Pairs of these hold the rear eye of a linear actuator on top of a frame rail 30 mm wide. The actuator's pin is 8 mm in diameter and sits 28 mm above the rail; its eye is 16 mm thick, between the two brackets. It pushes forward with 1,500 N, holds up to 4,500 N, and swivels by a few degrees. Its gearbox is 40 mm wide and begins 12 mm ahead of the pin. Four go into each machine, so 1,200 a year, and they live outdoors.

The reaction pushes the pin rearward, so the foot belongs behind it. The gearbox also forbids metal more than 12 mm ahead. I keep a 10 mm radius round the pin, which leaves 2 mm as the actuator swivels, and run the flat of the foot from 2 mm ahead of the pin to 43 behind.

At the holding load each bracket takes 2,250 N. On a lever of 28 mm that bends the 45 × 4 mm foot with 63 N m, or 47 MPa. The pin presses its hole with 2,250/(8 × 4) = 70 MPa. Both suit 4 mm S235, and two such plates with a 17 mm gap between them still stand within the rail's width.

The hole is 8.2 mm, an easy fit for the pin. The piece is a flat laser blank with straight flanks and rounded corners, small enough to tumble before it is welded on.

CAD program (CadQuery, mm):

```python
"""Actuator bracket, drawn in side view. Origin on the pin's axis; X points forward, Y up, and the rail's top is at Y = -28."""

from math import acos, atan2, cos, degrees, dist, radians, sin
import cadquery as cq

PLATE_T = 4
RAIL_TOP = 328
PIN_HOLE = 8.2
ACTUATOR_FOOT = (85, 356)


def polar(radius, angle, centre=(0, 0)):
    return centre[0] + radius * cos(radians(angle)), centre[1] + radius * sin(radians(angle))


def heading(a, b):
    return degrees(atan2(b[1] - a[1], b[0] - a[0]))


def spans(circles):
    """For circles (x, y, r) in anticlockwise order: the direction of the outward normal on the common tangent from each to the next."""
    return [heading(a, b) - degrees(acos((a[2] - b[2]) / dist(a[:2], b[:2]))) for a, b in zip(circles, circles[1:] + circles[:1])]


def hull(*circles):
    """The outline of a band round circles (x, y, r), anticlockwise."""
    normals = spans(circles)
    outline = cq.Workplane("XY").moveTo(*polar(circles[-1][2], normals[-1], circles[-1]))
    for k, (c, out) in enumerate(zip(circles, normals)):
        wrap = (out - normals[k - 1]) % 360
        outline = outline.lineTo(*polar(c[2], out - wrap, c)).threePointArc(polar(c[2], out - wrap / 2, c), polar(c[2], out, c))
    return outline.close()


drop = ACTUATOR_FOOT[1] - RAIL_TOP
result = (
    hull((0, 0, 10), (-43, 3 - drop, 3), (2, 3 - drop, 3))
    .extrude(PLATE_T / 2, both=True)
    .faces(">Z")
    .workplane(origin=(0, 0, 0))
    .hole(PIN_HOLE)
)
```
